- Closes a 200 l spray tank from above and carries its filler.
- Datum: the middle of the tank's plan.
- Side sheets: outer faces at y = ±590 mm. They wrap 25 mm round each corner, to x = ±225, and their top edges lie 2 mm lower than those of the end sheets.
- End sheets: outer faces at x = ±223, between those wraps.
- Filler: a basket 310 mm across hangs through the middle. Its ring sits on a gasket, with twelve M5 studs, welded to the sheet's upper face, on a 356 mm circle; a separate stiffening ring goes underneath.
- Load: liquid slapping from below on rough ground, and now and then a full 20 kg can on top. The tank is vented.
- Copper and sulphur mixes inside and out.
- Must not leak when the machine leans.
- 25 a year.

A flat lid would need a weld right on the tank's edge. A tray that slips over the walls puts the seam on the side instead, 25 mm down, where it is easy to reach and the fold stiffens the sheet.

Inside it measures 451 × 1,181 mm, which leaves 0.5 mm on each side of the tank. At 450 × 1,180 mm, exactly what the tank measures over the wrapped corners, there would be no play for the brake's and the welder's errors, and the tray might not go on.

Along the end sheets the flange stands 2.5 mm off: the wraps' 2 mm and the play. Over 1,130 mm of 2 mm sheet, a weld can't be trusted to bridge this without a leak. The designer of the end sheets is therefore asked for a strip of the same sheet, 1,126 × 20 mm, tacked to each of them before the top goes on. It lies midway between the wraps, with 2 mm at each end for the seam on the wrap's edge. Its lower edge is 23 mm below the end sheet's top, level with the flange's. The seam then takes in flange, strip and end sheet, and has only the 0.5 mm of play to bridge.

It is 2 mm stainless 304, against the copper and sulphur. The laser cuts a 312 mm hole, which leaves the basket 1 mm all round, and the brake folds four flanges on a 2 mm radius. The corners come open from the brake and are welded shut.

The model, in CadQuery, of the folded sheet alone, without the strips and the studs:

```python
"""Tank top. Its corners are drawn as they leave the brake; they are then welded shut."""

import cadquery as cq

TANK_L = 450
TANK_Y = 590
TANK_T = 2
TANK_LAP = 25
TOP_PLAY = 0.5  # on each side, so that the tray slips over the welded tank
FILLER_D = 300


def channel(plane, w, length, depth, t, r):
    """A sheet w wide outside and length long, with a flange folded down to depth on each long edge."""
    u = w / 2 - r - t
    return (
        cq.Workplane(plane)
        .moveTo(-w / 2, -depth)
        .vLineTo(-r - t)
        .tangentArcPoint((r + t, r + t))
        .hLineTo(u)
        .tangentArcPoint((r + t, -r - t))
        .vLineTo(-depth)
        .hLine(-t)
        .vLineTo(-r - t)
        .tangentArcPoint((-r, r))
        .hLineTo(-u)
        .tangentArcPoint((-r, -r))
        .vLineTo(-depth)
        .close()
        .extrude(length / 2, both=True)
    )


def tray(w, h, depth, t, r):
    """A sheet w by h outside, with four flanges that stand depth high, downwards."""
    bend = 2 * (r + t)
    return channel("XZ", w, h - bend, depth, t, r).union(channel("YZ", h, w - bend, depth, t, r))


top = tray(TANK_L + 2 * (TANK_T + TOP_PLAY), 2 * (TANK_Y + TANK_T + TOP_PLAY), TANK_LAP, TANK_T, TANK_T)
top = top.cut(cq.Workplane("XY").circle((FILLER_D + 12) / 2).extrude(-TANK_T))

result = top
```
